- Closes the gap between a robot's fixed shell and its rising load table, against fingers and dirt.
- Datum: turntable axis, top of the lift frame; y rearward.
- Shell opening corners: (±143.5, −361.5), (±227.5, −212.7), (±227.5, 212.7), (±201.5, 258.5), all rounded. Its upper rim is 29.7 mm above the frame with the table down, and 30.3 mm below it with the table up.
- A Ø405 ring gear turns about the axis, from 19.1 mm above the frame. Its Ø55 pinion stands at (−56.8, −217.7).
- The load deck's underside is 34.3 mm above the frame.
- Four posts, 25 mm tall with M4 threads, stand on the frame at (±125, −283) and (±125, 222).
- It must come off easily: the plugs are reached through the opening.
- 300 a year.

Something has to fill the shell's opening at every height. A hood that rides on the frame does this without bellows or sliding seals.

Its lower edge follows the opening with a 2.5 mm gap. It ends 34.3 mm below the frame, so 4 mm still stands in the opening at full lift. The walls lean in by 3° so that it leaves its tool, and with the table down the gap grows to just under 6 mm.

The hood is thermoformed from ABS with a 2 mm wall. One raised tool is enough at 300 a year, and a router then trims it.

The top lies 27 mm above the frame, level with the gears. A Ø411 opening clears the ring by 3 mm, and a 31 mm radius lobe clears the pinion by 3.5 mm, so the hood surrounds the mesh. Four screws on the posts hold it; with the load deck off and these out, it lifts away and leaves a hatch.

The model, in CadQuery:

```python
"""Lift skirt. A smooth hood that rides on the frame and fills the shell's opening over the whole stroke. Taken off, it leaves a hatch over the plugs.

Drawn with the table down; z is measured from the floor, so the top of the lift frame is at z = 177.35.
"""

import math
import cadquery as cq

PLATE_TOP, PLATE_T = 218, 6.35
SHELL_DRAFT = 3
COLLAR_Z = 207
LIFT_SKIRT = [(142, -359, 20), (225, -212, 100), (225, 212, 60), (200, 256, 20)]  # at its lower edge
SKIRT_T = 2
SKIRT_LAP = 4
SIDES = (-1, 1)


def tan(degrees):
    return math.tan(math.radians(degrees))


CLEAR = {3: 3.4, 4: 4.5, 5: 5.5, 6: 6.6, 8: 9}  # ISO 273 clearance holes
MODULE = 2.5
RING_TEETH = 160
TURN_PINION_TEETH = 20
RING_T = 15.2
SEAT_DEPTH = 0.9
SLEW_H = 20
RING_Z = PLATE_TOP - PLATE_T - RING_T
RING_ROOM, PINION_ROOM = 205.5, 31
TURN_PINION_ANGLE = -46.5 * 360 / RING_TEETH
TURN_R = MODULE * (RING_TEETH + TURN_PINION_TEETH) / 2
THROW = 30
STROKE = 2 * THROW
SLEW_Z = RING_Z - SLEW_H
FRAME_TOP = SLEW_Z + SEAT_DEPTH
SKIRT_POST_H = 25
SKIRT_FOOT, SKIRT_TOP = COLLAR_Z - STROKE - SKIRT_LAP, FRAME_TOP + SKIRT_POST_H + SKIRT_T
SKIRT_SCREWS = [(s * 125, y) for y in (-283, 222) for s in SIDES]


def both_halves(corners):
    return corners + [(-x, y, r) for x, y, r in reversed(corners) if x]


def outline(corners, z, inset=0.0):
    """A polygon with rounded corners at height z, drawn in by inset."""
    points = [cq.Vector(x, y) for x, y, _ in corners]
    turns = []
    for k, (_, _, radius) in enumerate(corners):
        come = (points[k] - points[k - 1]).normalized()
        go = (points[(k + 1) % len(points)] - points[k]).normalized()
        half = math.atan2(come.cross(go).z, come.dot(go)) / 2
        inward = cq.Vector(-come.y - go.y, come.x + go.x).normalized()
        corner = points[k] + inward * (inset / math.cos(half))
        r = radius - inset
        turns.append((corner - come * (r * math.tan(half)), corner + inward * (r * (1 / math.cos(half) - 1)), corner + go * (r * math.tan(half))))
    wire = cq.Workplane("XY", origin=(0, 0, z)).moveTo(turns[-1][2].x, turns[-1][2].y)
    for start, middle, end in turns:
        wire = wire.lineTo(start.x, start.y).threePointArc((middle.x, middle.y), (end.x, end.y))
    return wire.close().val()


def skirt_body(wall, bottom):
    """The lift skirt's outside as one solid, or with wall the room inside it."""
    top = SKIRT_TOP - wall
    sections = [outline(both_halves(LIFT_SKIRT), z, wall + (z - SKIRT_FOOT) * tan(SHELL_DRAFT)) for z in (bottom, top)]
    return cq.Workplane(obj=cq.Solid.makeLoft(sections, True)).faces(">Z").edges().fillet(4 - wall)


def gear_opening():
    return (
        cq.Workplane("XY")
        .circle(RING_ROOM)
        .extrude(PLATE_TOP)
        .moveTo(-TURN_R, 0)
        .circle(PINION_ROOM)
        .extrude(PLATE_TOP)
        .edges("|Z")
        .edges("<X")
        .fillet(5)
        .rotate((0, 0, 0), (0, 0, 1), TURN_PINION_ANGLE + 180)
    )


result = (
    skirt_body(0, SKIRT_FOOT)
    .cut(skirt_body(SKIRT_T, SKIRT_FOOT - 1))
    .cut(gear_opening())
    .faces(">Z")
    .workplane(origin=(0, 0, SKIRT_TOP))
    .pushPoints(SKIRT_SCREWS)
    .hole(CLEAR[5])
)
```
